- 18 a year, for dry indoor use.
- Snake robot link: turns up to 112 degrees on the servo ahead and holds the next one, rolled by 45.
- Datum: front axis z, x rearward.
- Servo ahead, closed: z −21.3 to its 13 mm collar at 20.1, spline 5.9 to 23.9; opposite, a split 8 mm pin, lips 9.1, to −30.5. Its carrier sweeps 22 mm.
- Cross horn from +z: arms z 25.1 to 27.1, reach 15.2, 9.4 to 4.6 wide, hub 8.6.
- Rear servo: axis crosses x at 66.3, output midway between +z and −y. Case from 30.5 ahead of that axis to 10.2 behind, 19.7 wide; ears 54.5 long, undersides 8.5 above the x axis. The lead leaves rearward 13 below it, a cover clamps from 15.5.
- Next fork's web: 27 mm from the rear axis.
- Wires: 8.4 mm bundle at z −17.5.
- Servo stall: 1 N m.

The 45 degree roll puts the rear servo's front ear under the fork's web, so the servo can't drop straight in. I hollow the web into a roof over that ear. The ear goes in first with the case tipped by 27 degrees, then the case swings down. The cradle is cut along the arc that the case's lower edge sweeps. Crush ribs stand on the walls and under the ears, but not at the ends, where the swinging case would shear them.

PLA filament printing makes this shape without tools. The piece prints on its side, so that the layers run along the cheeks, which are sprung at assembly. The tilted cradle would touch the bed along an edge only, so its foot has a 45 degree bevel to stand on, with a brim and supports.

In front, a ramped bore and a channel for the spline let the fork go on at a slant. The web is 4.5 mm thick beside the wire window and 8.5 mm toward the horn.

CAD program (CadQuery, mm):

```python
"""Skew segment. Fork and cradle at 45 degrees."""

import math
import cadquery as cq

PITCH = 66.3  # axis to axis
SKEW = 45
FORK_W = 31
HORN_CHEEK_IN, HORN_CHEEK_OUT = 21.5, 27.5
PIN_CHEEK_IN, PIN_CHEEK_OUT = -22, -27
CHEEK_EDGE_R = 2.6
WEB_FRONT = 27
WEB_BACK = 35.5
INSIDE_R = 1
THIN_WEB_BACK = 31.5  # skew segment: the web is thin on the pin's side
STEP_Z = 8  # and thick from here to the horn's cheek
BEVEL_FROM, BEVEL_DROP = 25, 5.5
WINDOW_W, WINDOW_TOP = 19, -13  # way for the wires
BORE_D = 8.4
HUB_HOLE_D = 9
ENTRY, ENTRY_TILT, BORE_LAND = 225, 18, 1.4  # a ramp in the bore
CHANNEL_W, CHANNEL_TOP = 6.5, 23.9  # way for the spline
BOSS_D, BOSS_H = 13, 1.1  # thrust face, half a ring, 0.3 over the servo's collar
LEAD_IN = 0.4
CRUSH, RIB_H = 0.2, 0.8  # a crush rib stands into what it grips by the printer's scatter
SERVO_L, SERVO_W, SERVO_AXIS = 40.7, 19.7, 10.2
SERVO_MID = SERVO_AXIS - SERVO_L / 2
SERVO_FLOOR = -14.5
EAR_Z = 8.5
EAR_L = 54.5
EAR_HOLE_D = 4.4
EAR_HOLES = [(SERVO_MID + x, y) for x in (-49.5 / 2, 49.5 / 2) for y in (-5, 5)]
COLLAR_TOP = 20.1
LEAD_Z, WIRE_D = -13, 1.3
HORN_REACH, HORN_VALLEY, HORN_TIP_W, HORN_T = 15.2, 4.7, 4.6, 2
ARM_TAPER = (HORN_VALLEY - HORN_TIP_W / 2) / (HORN_REACH - HORN_VALLEY)
HORN_FACE = 27.1
POCKET_REACH, POCKET_PLAY = 17.5, 0.2
POCKET_RIB_AT, POCKET_RIB_L = 11.8, 1.6  # a crush rib on each flank
POCKET_FLOOR = HORN_FACE - HORN_T
FIT = 0.3  # round the servo
CRADLE_FLOOR, CRADLE_TOP = -FORK_W / 2, 17
WALL_FOOT, WALL_CROWN, WALL_RIM = 12, 13.6, 11.5  # half widths
FOOT_BEVEL = 0.8  # of each wall: the flat that a skew segment is printed on
CRADLE_START = THIN_WEB_BACK - PITCH
WALL_END_TOP, WALL_END = 7.5, 11
NOSE_X, NOSE_HALF_W, NOSE_R, CHIN_R = 20.5, 11.2, 4, 12
NOSE_TAPER_START, NOSE_TAPER_END = 8, 15
EAR_PILOT_D, THROUGH = 2.8, 40
SEAT_Z = EAR_Z - FIT  # the ears lie on crush ribs, so that the gear case always closes and the cradle is still squeezed
SEAT_RIBS, SEAT_RIB_Y, SEAT_RIB_L = (-34.2, 14.6), 8, 2
WALL_RIBS, WALL_RIB_TOP = (-26, 6), -2  # along the case: they take the servo's torque without play
TIP_AT = (-38, 5)
EAR_SLOT_Z = -9
ROOF = [(-40.5, 11.6), (-36.4, 15), (-34.2, 22.2), (-31, 24)]
LEAD_NOTCH_W = 5
PIN_D = 8


def servo_frame(roll):
    """Where a segment holds its servo."""
    return cq.Location((PITCH, 0, 0), (1, 0, 0), roll)


def star(reach, play, height):
    """Four tapered arms that run on to round tips."""
    root, tip = HORN_VALLEY + play, HORN_VALLEY + play - ARM_TAPER * (reach - HORN_VALLEY)
    arm = (
        cq.Workplane("XY")
        .moveTo(0, 0)
        .lineTo(HORN_VALLEY, -root)
        .lineTo(reach, -tip)
        .threePointArc((reach + tip, 0), (reach, tip))
        .lineTo(HORN_VALLEY, root)
        .close()
        .extrude(height)
    )
    body = cq.Workplane("XY").rect(2 * root, 2 * root).extrude(height)
    for turn in (0, 90, 180, 270):
        body = body.union(arm.rotate((0, 0, 0), (0, 0, 1), turn))
    return body


def crush_rib(length):
    """A sharp ridge along z: its crest is the axis and points to +y, its foot is sunk in a wall, and its upper end is a lead-in."""
    lead_in = (
        cq.Workplane("YZ")
        .polyline([(0, length), (0, length + RIB_H), (-RIB_H, length + RIB_H)])
        .close()
        .extrude(RIB_H, both=True)
    )
    return (
        cq.Workplane("XY")
        .polyline([(0, 0), (-RIB_H, -RIB_H), (RIB_H, -RIB_H)])
        .close()
        .extrude(length + RIB_H)
        .cut(lead_in)
    )


def fork_blank():
    """The round-ended block that both cheeks and the web are cut from."""
    return (
        cq.Workplane("XY", origin=(0, 0, PIN_CHEEK_OUT))
        .moveTo(WEB_BACK, -FORK_W / 2)
        .lineTo(WEB_BACK, FORK_W / 2)
        .lineTo(0, FORK_W / 2)
        .threePointArc((-FORK_W / 2, 0), (0, -FORK_W / 2))
        .close()
        .extrude(HORN_CHEEK_OUT - PIN_CHEEK_OUT)
    )


def fork_room():
    """What is taken out of a fork: gap (less the thrust boss), wire window, pin bore, horn pocket (less its ribs) and the ways in for pin and spline."""
    gap = (
        cq.Workplane("XY", origin=(-FORK_W, 0, PIN_CHEEK_IN))
        .box(WEB_FRONT + FORK_W, 2 * FORK_W, HORN_CHEEK_IN - PIN_CHEEK_IN, centered=(False, True, False))
        .edges("|Y and >X")
        .fillet(INSIDE_R)
    )
    boss = (
        cq.Workplane("XZ")
        .polyline([
            (0, HORN_CHEEK_IN),
            (0, HORN_CHEEK_IN - BOSS_H),
            (BOSS_D / 2, HORN_CHEEK_IN - BOSS_H),
            (BOSS_D / 2 + BOSS_H, HORN_CHEEK_IN),
        ])
        .close()
        .revolve(180, (0, 0), (0, 1))
        .rotate((0, 0, 0), (0, 0, 1), ENTRY + 90)
    )
    window_front = cq.Workplane("XY", origin=(WEB_FRONT - INSIDE_R, 0, PIN_CHEEK_IN)).box(
        2 * INSIDE_R, WINDOW_W, WINDOW_TOP - PIN_CHEEK_IN, centered=(False, True, False)
    )
    window = cq.Workplane("XY", origin=(WEB_FRONT, 0, PIN_CHEEK_OUT - 1)).box(
        WEB_BACK - WEB_FRONT + 1, WINDOW_W, WINDOW_TOP - PIN_CHEEK_OUT + 1, centered=(False, True, False)
    )
    bore, hub = BORE_D / 2, HUB_HOLE_D / 2
    bores = (
        cq.Workplane("XZ")
        .polyline([
            (0, PIN_CHEEK_OUT),
            (bore + LEAD_IN, PIN_CHEEK_OUT),
            (bore, PIN_CHEEK_OUT + LEAD_IN),
            (bore, PIN_CHEEK_IN - LEAD_IN),
            (bore + LEAD_IN, PIN_CHEEK_IN),
            (hub, 0),
            (hub, POCKET_FLOOR - LEAD_IN),
            (hub + LEAD_IN, POCKET_FLOOR),
            (0, POCKET_FLOOR),
        ])
        .close()
        .revolve(360, (0, 0), (0, 1))
    )
    ramp = (
        cq.Workplane("XY")
        .circle(bore - 0.05)
        .extrude(PIN_D)
        .rotate((0, 0, 0), (0, 1, 0), ENTRY_TILT)
        .rotate((0, 0, 0), (0, 0, 1), ENTRY)
        .translate((0, 0, PIN_CHEEK_OUT + LEAD_IN + BORE_LAND))
    )
    pocket = star(POCKET_REACH, POCKET_PLAY, HORN_T + 1).translate((0, 0, POCKET_FLOOR))
    crest = HORN_VALLEY - ARM_TAPER * (POCKET_RIB_AT - HORN_VALLEY) - CRUSH
    rib = crush_rib(POCKET_RIB_L)
    flanks = [
        rib.translate((POCKET_RIB_AT, -crest, POCKET_FLOOR)),
        rib.rotate((0, 0, 0), (0, 0, 1), 180).translate((POCKET_RIB_AT, crest, POCKET_FLOOR)),
    ]
    for turn in (0, 90, 180, 270):
        for flank in flanks:
            pocket = pocket.cut(flank.rotate((0, 0, 0), (0, 0, 1), turn))
    channel = (
        cq.Workplane("XY", origin=(0, 0, COLLAR_TOP))
        .rect(FORK_W, CHANNEL_W, centered=(False, True))
        .extrude(CHANNEL_TOP - COLLAR_TOP)
    )
    mouth = (  # its mouth flares
        cq.Workplane("XY", origin=(FORK_W / 2, 0, COLLAR_TOP))
        .polygon(4, CHANNEL_W + 2 * 1.2)
        .extrude(CHANNEL_TOP - COLLAR_TOP)
    )
    return (
        gap.cut(boss)
        .union(window_front)
        .union(window)
        .union(bores)
        .union(ramp)
        .union(pocket)
        .union(channel.union(mouth).rotate((0, 0, 0), (0, 0, 1), ENTRY))
    )


def cradle():
    """Two thin, crowned walls and a rounded nose that carries the servo's near ear."""
    block = (
        cq.Workplane("YZ", origin=(CRADLE_START, 0, 0))
        .moveTo(-WALL_FOOT, CRADLE_FLOOR)
        .lineTo(WALL_FOOT, CRADLE_FLOOR)
        .threePointArc((WALL_CROWN, 0), (WALL_RIM, CRADLE_TOP))
        .lineTo(-WALL_RIM, CRADLE_TOP)
        .threePointArc((-WALL_CROWN, 0), (-WALL_FOOT, CRADLE_FLOOR))
        .close()
        .extrude(NOSE_X - CRADLE_START)
    )
    for way in (-1, 1):
        bevel = (
            cq.Workplane("YZ", origin=(CRADLE_START, 0, 0))
            .polyline([
                (way * (WALL_FOOT - FOOT_BEVEL), CRADLE_FLOOR),
                (way * (WALL_FOOT + FOOT_BEVEL), CRADLE_FLOOR),
                (way * (WALL_FOOT + FOOT_BEVEL), CRADLE_FLOOR + 2 * FOOT_BEVEL),
            ])
            .close()
            .extrude(NOSE_X - CRADLE_START)
        )
        block = block.cut(bevel)
    side = [
        (CRADLE_START, WALL_CROWN + 0.5),
        (NOSE_TAPER_START, WALL_CROWN + 0.5),
        (NOSE_TAPER_END, NOSE_HALF_W),
        (NOSE_X, NOSE_HALF_W),
    ]
    plan = (
        cq.Workplane("XY")
        .polyline([(x, -y) for x, y in side] + side[::-1])
        .close()
        .extrude(FORK_W, both=True)
        .edges("|Z and >X")
        .fillet(NOSE_R)
    )
    profile = (
        cq.Workplane("XZ")
        .polyline([
            (CRADLE_START, CRADLE_FLOOR),
            (NOSE_X, CRADLE_FLOOR),
            (NOSE_X, SEAT_Z),
            (WALL_END, SEAT_Z),
            (WALL_END_TOP, CRADLE_TOP),
            (CRADLE_START, CRADLE_TOP),
        ])
        .close()
        .extrude(FORK_W, both=True)
        .edges("|Y and >X and <Z")
        .fillet(CHIN_R)
    )
    return block.intersect(plan).intersect(profile)


def servo_room():
    """What is taken out of a cradle: the case's window, the ears' seats and holes, the lead's notch and, under a roof, the room in which the servo swings in."""
    half, far, near = SERVO_W / 2 + FIT, SERVO_MID - SERVO_L / 2 - FIT, SERVO_AXIS + FIT
    room = cq.Workplane("XY", origin=(SERVO_MID, 0, 0)).box(near - far, 2 * half, 2 * FORK_W)
    for z, way in ((CRADLE_FLOOR, 1), (CRADLE_TOP, -1)):  # lead-ins for the plate and the case
        room = room.union(
            cq.Workplane(cq.Plane(origin=(SERVO_MID, 0, z), xDir=(1, 0, 0), normal=(0, 0, way)))
            .rect(near - far + 2 * FIT * (way > 0), 2 * (half + FIT))
            .extrude(2 * FIT, taper=45)
        )
    seat = cq.Workplane("XY", origin=(SERVO_MID, 0, SEAT_Z)).box(
        EAR_L, 2 * half, FORK_W / 2, centered=(False, True, False)
    )
    roof = (
        cq.Workplane("XZ")
        .polyline([(SERVO_MID, SEAT_Z), (SERVO_MID, ROOF[-1][1])] + ROOF[::-1] + [(ROOF[0][0], SEAT_Z)])
        .close()
        .extrude(half, both=True)
    )
    far_edge = (
        cq.Workplane("XZ")
        .polyline([(far, TIP_AT[1]), (far, SEAT_Z), (far - 1, SEAT_Z)])
        .close()
        .extrude(half, both=True)
    )
    # the arc of the case's near lower edge
    swing_r = math.dist(TIP_AT, (SERVO_AXIS, SERVO_FLOOR)) + FIT / 2
    case = cq.Workplane("XY", origin=(SERVO_MID, 0, SERVO_FLOOR)).box(
        SERVO_L, FORK_W, EAR_Z - SERVO_FLOOR, centered=(False, True, False)
    )
    swing = (
        cq.Workplane("XZ", origin=(TIP_AT[0], 0, TIP_AT[1]))
        .circle(swing_r)
        .extrude(half, both=True)
        .intersect(case)
    )
    room = room.union(seat).union(roof).union(far_edge).union(swing)
    for x, y in EAR_HOLES:
        if x > 0:  # that arc meets the near ear holes: slots leave no feather edge
            room = room.union(
                cq.Workplane("XY", origin=(x - EAR_HOLE_D, y, EAR_SLOT_Z)).box(
                    EAR_HOLE_D, EAR_PILOT_D, SEAT_Z - EAR_SLOT_Z, centered=(False, True, False)
                )
            )
    pilots = (
        cq.Workplane("XY", origin=(0, 0, EAR_Z))
        .pushPoints(EAR_HOLES)
        .circle(EAR_PILOT_D / 2)
        .extrude(-THROUGH)
    )
    notch = (
        cq.Workplane("XY", origin=(0, 0, CRADLE_FLOOR))
        .box(NOSE_X, LEAD_NOTCH_W, 2 * (LEAD_Z + WIRE_D - CRADLE_FLOOR), centered=(False, True, True))
        .edges("|X")
        .fillet(1)
    )
    return room.union(pilots).union(notch)


def servo_ribs():
    """Crush ribs: two on each wall and two under each ear."""
    ribs = cq.Workplane("XY")
    wall_rib = crush_rib(WALL_RIB_TOP - SERVO_FLOOR).translate((0, CRUSH - SERVO_W / 2, 0))
    for x in WALL_RIBS:
        for turn in (0, 180):
            ribs = ribs.union(
                wall_rib.rotate((0, 0, 0), (0, 0, 1), turn).translate((x, 0, SERVO_FLOOR + FIT))
            )
    seat_rib = (
        crush_rib(SEAT_RIB_L)
        .rotate((0, 0, 0), (0, 1, 0), 90)
        .rotate((0, 0, 0), (1, 0, 0), 90)
    )
    for x in SEAT_RIBS:
        for y in (-SEAT_RIB_Y, SEAT_RIB_Y):
            ribs = ribs.union(seat_rib.translate((x, y, EAR_Z + CRUSH)))
    return ribs


web_cut = (
    cq.Workplane("XZ")
    .moveTo(THIN_WEB_BACK, STEP_Z - 2 * FORK_W)
    .rect(FORK_W, 2 * FORK_W, centered=False)
    .extrude(FORK_W, both=True)
)
bevel_cut = (
    cq.Workplane("XZ")
    .polyline([
        (BEVEL_FROM, HORN_CHEEK_OUT),
        (WEB_BACK, HORN_CHEEK_OUT - BEVEL_DROP),
        (WEB_BACK, HORN_CHEEK_OUT),
    ])
    .close()
    .extrude(FORK_W, both=True)
)
frame = servo_frame(SKEW)

segment = (
    fork_blank()
    .edges("%CIRCLE")
    .fillet(CHEEK_EDGE_R)
    .cut(web_cut)
    .cut(bevel_cut)
    .cut(fork_room())
    .union(cq.Workplane(obj=cradle().val().moved(frame)))
    .cut(cq.Workplane(obj=servo_room().val().moved(frame)))
    .union(cq.Workplane(obj=servo_ribs().val().moved(frame)))
)

result = segment
```
